- Seals a 5 mm cable where it enters the outlet on a motor's side, and also shuts the open slot in the motor's cover beneath it. IP40, warm, traces of oil. 20,000 a year.
- Datum: the cover's flat seat, at the outer face of the outlet's front wall; x runs along the cable into the outlet, z off the seat.
- Cable axis: z = 3.5.
- Outlet wall: 1.5 thick, with an arch of 3.25 radius round the cable, open toward the seat.
- Behind the wall: a chamber to x = 3.0, 3.8 either side of the middle and 7.2 high.
- Cover slot: 2.8 wide through a 2 mm wall, open from x = -8.3 onward into the outlet.
- The bush is threaded on the cable first and laid in with it; the outlet then presses it down.

Oil rules out natural rubber, so this is NBR, pressed in a shut mould and stripped off over its thin end.

The section is an arch: round over the cable and flat on the seat, with 1 mm of rubber beneath the cable. The neck has 1.05 mm round the cable where the wall leaves 0.75, so it is squeezed 29% at the sides and 0.3 mm in height. That seals against cable, wall and seat at once.

A head in front, 1.6 mm thick and 4 mm long, and a tail behind, 1.2 mm thick and 1.2 mm long, trap the wall between them, so the bush cannot slide either way.

A tongue underneath closes the slot as far as the outlet. It is 3.0 mm wide in a 2.8 mm slot, so it grips, and 1.8 mm thick, so it stays within the wall. It runs from the slot's open end at x = -8.3 to 2.7, under the tail.

The part in OpenSCAD (millimetres):

```openscad
// Encoder bush.

$fn = 96;
eps = 0.01;

BRACKET_AT = 50.5;
BRACKET_T = 5;
COVER_AT = BRACKET_AT + BRACKET_T;
CORE_SLOT_W = 2.8;
ENCODER_D = 5;
ENCODER_OUTLET_AT = 63.8;
OUTLET_FRONT = 1.5;
OUTLET_DRAFT = 1;
// rubber under and round the cable
BUSH_FLOOR = 1;
BUSH_NECK = 1.05;
BUSH_TAIL = 1.2;
BUSH_HEAD = 1.6;
BUSH_HEAD_L = 4;
BUSH_HEAD_R = 1;
BUSH_TAIL_L = 1.2;
// the encoder bush's tongue shuts the cover's slot
TONGUE_T = 1.8;
TONGUE_SQUEEZE = 0.2;

function lean(height, draft) = height * tan(draft);

function cable_height(cable) = cable / 2 + BUSH_FLOOR;

// The section of a bush: round over the cable, flat on the motor.
module arch(cable, rubber) {
    radius = cable / 2 + rubber;
    middle = cable_height(cable);
    foot = radius + lean(middle, OUTLET_DRAFT);
    polygon(concat(
        [[-foot, 0], [foot, 0]],
        [for (i = [0 : $fn / 2])
            let (a = i * 360 / $fn)
            [radius * cos(a), middle + radius * sin(a)]]
    ));
}

module arch_along(cable, rubber, x, length) {
    translate([x, 0, 0])
        rotate([90, 0, 90])
            linear_extrude(length)
                arch(cable, rubber);
}

// The head seen from above, its far corners rounded.
module head_outline(half_width) {
    straight = BUSH_HEAD_L - BUSH_HEAD_R;
    hull() {
        translate([-half_width, 0])
            square([2 * half_width, straight]);
        for (side = [-1, 1])
            translate([side * (half_width - BUSH_HEAD_R), straight])
                circle(BUSH_HEAD_R);
    }
}

module head(cable) {
    radius = cable / 2 + BUSH_HEAD;
    middle = cable_height(cable);
    hull() {
        // round over the cable
        translate([0, 0, middle])
            rotate([0, -90, 0])
                rotate(-90)
                    rotate_extrude(angle = 180)
                        intersection() {
                            head_outline(radius);
                            square([radius, BUSH_HEAD_L]);
                        }
        // flat on the motor
        rotate(90)
            linear_extrude(eps)
                head_outline(radius + lean(middle, OUTLET_DRAFT));
    }
}

// The outlet's front wall sits in the neck and squeezes the rubber onto the cable.
module bush(cable) {
    neck_end = OUTLET_FRONT + 0.1;
    difference() {
        union() {
            head(cable);
            arch_along(cable, BUSH_NECK, -1, neck_end + 1 + eps);
            arch_along(cable, BUSH_TAIL, neck_end, BUSH_TAIL_L);
        }
        translate([-BUSH_HEAD_L - 1, 0, cable_height(cable)])
            rotate([0, 90, 0])
                cylinder(h = BUSH_HEAD_L + neck_end + BUSH_TAIL_L + 2, d = cable);
    }
}

start = COVER_AT - ENCODER_OUTLET_AT;
tongue_w = CORE_SLOT_W + TONGUE_SQUEEZE;

union() {
    bush(ENCODER_D);
    translate([start, -tongue_w / 2, -TONGUE_T])
        cube([OUTLET_FRONT + BUSH_TAIL_L - start, tongue_w, TONGUE_T]);
}
```
